Three powder meters with full canisters, about 30 N in all, stand on a shelf inside a seasoning dispenser. From the middle meter's centre, the others stand 62 mm to each side. Each drops its dose through a 10 mm chute into a pipe welded underneath, and is held by two M4 screws from above, at (-23.5, -23.5) and (23.5, 23.5) from its own centre. The case's walls lie 142.5 mm to each side and 78.5 mm in front. Each meter's motor, 24.4 mm thick, hangs down past the shelf, centred 41.5 mm behind its meter. A blower hangs below on M3 screws at (-102, -2) and (-102, 34). Two case screws under the shelf, at (-106, -12) and (108, 5), must be reached from above. Food powder, dry; 300 a year.

I use a flat 2 mm plate of stainless 304, welded to the case on three edges. Even if only its two ends carried it, 30 N in the middle of 285 mm gives 2.1 N m, about 33 MPa where a notch and a chute hole leave 96.5 mm of the plate's depth.

A spanner hardly reaches under the shelf, so the meters' screws go into clinch nuts pressed in from below, and 2 mm is enough sheet to hold them.

The rear edge ends 40 mm behind the meters' centres, where it would still touch the motors. Three notches, 27 mm wide, let them hang through with 1.3 mm on each side. They start 28 mm behind the meters' centres, which leaves 1.3 mm in front too. From 29 mm they would leave only 0.3 mm there, and a meter can shift 0.25 mm on its screws, so with the sheet's own errors a motor might touch. Two 11 mm holes pass the case screws and their driver. The chute holes match the meters at 10 mm, so powder finds no ledge wider than the 0.25 mm that a meter can shift on its screws.

CAD program (CadQuery, mm):

```python
"""Case shelf, placed as in the whole machine: the middle meter's centre is at x = -264, y = 590, the shelf's top at z = 1292; x runs to the right and y to the back."""

import cadquery as cq

SKIN = 1.5
STOUT = 2
CLEAR = {3: 3.4, 4: 4.5, 5: 5.5, 6: 6.6, 8: 9}
CLINCH = {3: 4.2, 4: 5.4, 5: 6.4}  # holes for self-clinching nuts
CASE_X = (-408, -120)
CASE_Y = (510, 705)
CASE_MID = sum(CASE_X) / 2
CASE_SCREWS = [(-370, 578), (-156, 595), (-370, 662), (-285, 662)]
SHELF_Z = 1292
METER_Y = 590
METER_PITCH = 62
METER = 58
METER_X = [CASE_MID + METER_PITCH * k for k in (-1, 0, 1)]
METER_SCREWS = [(-23.5, -23.5), (23.5, 23.5)]
CHUTE_D = 10
BLOWER_AT = (-366, 606)
BLOWER_SCREWS = [(0, -18), (0, 18)]


def about(centre, spots):
    return [(centre[0] + u, centre[1] + v) for u, v in spots]


SHELF_SCREWS = [xy for x in METER_X for xy in about((x, METER_Y), METER_SCREWS)]

front, back = CASE_Y[0] + SKIN, METER_Y + 40
notch_front, notch_back = METER_Y + METER / 2 - 1, CASE_Y[1]
top = cq.Plane(origin=(0, 0, SHELF_Z))

notches = (
    cq.Workplane(top)
    .pushPoints([(x, (notch_front + notch_back) / 2) for x in METER_X])
    .rect(27, notch_back - notch_front)  # 1.3 clear of the motor, in front as at its sides
    .extrude(-STOUT)
    .edges("|Z")
    .fillet(3)
)

shelf = (
    cq.Workplane(top)
    .moveTo(CASE_MID, (front + back) / 2)
    .rect(CASE_X[1] - CASE_X[0] - 2 * SKIN, back - front)
    .extrude(-STOUT)
    .cut(notches)
    .pushPoints([(x, METER_Y) for x in METER_X])
    .hole(CHUTE_D)
    .pushPoints(SHELF_SCREWS)
    .hole(CLINCH[4])
    .pushPoints(about(BLOWER_AT, BLOWER_SCREWS))
    .hole(CLEAR[3])
    .pushPoints(CASE_SCREWS[:2])
    .hole(11)  # for the screws and their driver
)

result = shelf
```
